- Job: carries a profile rail on the welded frame of a 13.4 m robot track, and locates it sideways.
- Below: a box beam 150 wide, corner radius 16, in frame sections 2,400 long. Datum: the beam's inner side and top.
- Above: a rail 28 wide, centred 50 from the inner side, its underside 17 above the beam. It needs a straight reference on its outer flank.
- Rail screws: M8 every 80, continuing at the same pitch across the joints between sections. They reach 11 below the rail.
- Guide blocks, 60 wide with a steel body 70 long, pass 6 above the rail's underside.
- Load: up to 5 kN down through one block.
- The frame distorts when welded. Neighbouring sections must butt without the pads touching.
- Indoors, welding dust. 960 a year.

The rail needs a seat truer than a welded beam can offer, so there must be metal to machine after welding. I use 60 x 20 bright flat in S235, sawn to 2,398 so that 2 mm stays open between sections.

The flat lies 20 to 80 from the beam's inner side, clear of the rounded corner. Once welded, 3 mm is milled off the top. That leaves the 17 mm seat and, on the outer side, a shoulder 3 high and 16 wide for the rail's flank. The blocks clear this shoulder by 3 mm.

Thirty M8 holes are tapped right through. They start 40 from the section's ends, so the 80 pitch runs on across the joint. The 17 mm of thread exceeds the 11 mm that the screws use. Under 5 kN a block's 70 mm length presses the seat with only 5,000 / (70 × 28) = 2.6 MPa, so straightness decides the size, not strength.

CAD program (OpenSCAD, mm):

```openscad
// Rail pad. The origin is the middle of the unmilled flat: 50 out from the beam's inner side and 10 above its top. X points outward, Y runs along the beam.

$fn = 96;

SECTION_L = 2400;
PAD_W = 60;
PAD_T = 20;
RAIL_SHOULDER = 3;
RAIL_W = 28;
RAIL_PITCH = 80;
TAP_D = 8;
PAD_GAP = 2;  // between the pads of two sections
eps = 0.01;

// Places children along Y, centred.
module row(count, pitch) {
    for (k = [0 : count - 1])
        translate([0, (k - (count - 1) / 2) * pitch, 0])
            children();
}

module rail_pad(span = SECTION_L) {
    difference() {
        cube([PAD_W, span - PAD_GAP, PAD_T], center = true);

        // rail seat, open on the inner side and at both ends
        translate([-PAD_W / 2 - 1, -span / 2, PAD_T / 2 - RAIL_SHOULDER])
            cube([PAD_W / 2 + 1 + RAIL_W / 2, span, RAIL_SHOULDER + eps]);

        // tapped through holes for the rail
        row(round(span / RAIL_PITCH), RAIL_PITCH)
            translate([0, 0, -PAD_T / 2 - eps])
                cylinder(d = TAP_D, h = PAD_T - RAIL_SHOULDER + 2 * eps);
    }
}

rail_pad();
```
